- Closes the bottom of a scanner's viewing slot in a robot's nose, and ties the skins round it together.
- Datum: centreline, and distance ahead of the drive axle. The top face is level, 158 mm above the floor.
- Front skin, at this height: inner face 386.2 mm ahead, rounded into the sides with about 29 mm inside radius, measured square to the skin's slope. It leans back 24° from the vertical.
- Side skins: inner faces at 248.8 mm each side.
- A V-shaped wall, 1.2 mm thick, stands on the plate. Its front face runs from 28 mm off centre, 325 mm ahead, to the side skins 120 mm ahead, and straight across between the two inner points.
- The scanner comes up from below. Its base is 56 mm square, centred 357 mm ahead, flush with the top face.
- Frame parts below reach 154 mm height. Behind the plate, a 3 mm thick gusset on each side stands higher: it is centred 208 mm ahead and reaches 137 mm off centre at the plate's height.
- All these skins are thin sheet steel, welded and painted.
- No load beyond handling. 400 a year.

One flat plate joins all four skins, so it is cut by laser from the same 1.2 mm DC01 and needs no bends. Equal gauges weld together without burning through. Its underside, at 156.8 mm, clears the frame below by 2.8 mm, and its rear edge passes the gussets 1.6 mm away.

The outline keeps 0.1 mm from the straight skins for the seam, with 31 mm front corners. Round these the gap opens to about 0.6 mm, which the weld fills with filler rod. At the back it follows the V wall's front face, shifted 12 mm rearward, so the wall stands on a ledge that can be welded from the hidden side.

The scanner decides the opening. Its front face is 385 mm ahead and the plate's edge 386.1, so a closed hole with 1 mm clearance would leave a strip 0.1 mm wide. The opening is therefore a notch, 58 mm wide and open to the front, where the skin closes it. Behind it, 15 mm of plate still joins the two halves.

The part in build123d (millimetres):

```python
"""Slot floor."""

from math import cos, radians, tan
from build123d import *

SKIN_T = 1.2
SEAM = 0.1  # gap in a welded seam
WIDTH = 500
SIDE_X = WIDTH / 2
SKIRT_Z = 103
SLOT_Z0 = 158
NOSE_Y, NOSE_LEAN, NOSE_R = -412, 24, 30  # skirt nose, at its bottom edge
SLOT_END_Y = -120
APEX_X, APEX_Y = 28, -325  # tip of the V wall behind the lidar
SLOT_LEDGE = 12  # the plate runs on behind the wall
LIDAR_Y = -357
LIDAR_BASE = 56


def nose_y(z):
    return NOSE_Y + (z - SKIRT_Z) * tan(radians(NOSE_LEAN))


def both_sides(points):
    """The mirror image of the points, and then the points themselves."""
    return [(-x, y) for x, y in reversed(points)] + list(points)


def slot_plan(z, front, r):
    """What lies between the front skin and the V wall."""
    x = SIDE_X - SKIN_T - SEAM
    with BuildSketch(Plane.XY.offset(z)) as plan:
        Polygon(*both_sides([(x, front + SEAM), (x, SLOT_END_Y + SLOT_LEDGE), (APEX_X, APEX_Y + SLOT_LEDGE)]), align=None)
        fillet(plan.vertices().group_by(Axis.Y)[0], r)
    return plan.sketch


with BuildPart() as floor:
    extrude(slot_plan(SLOT_Z0 - SKIN_T, nose_y(SLOT_Z0) + SKIN_T / cos(radians(NOSE_LEAN)), NOSE_R + 1), amount=SKIN_T)
    with Locations((0, LIDAR_Y - 5, SLOT_Z0)):
        Box(LIDAR_BASE + 2, LIDAR_BASE + 12, 10, mode=Mode.SUBTRACT)

result = floor.part
```
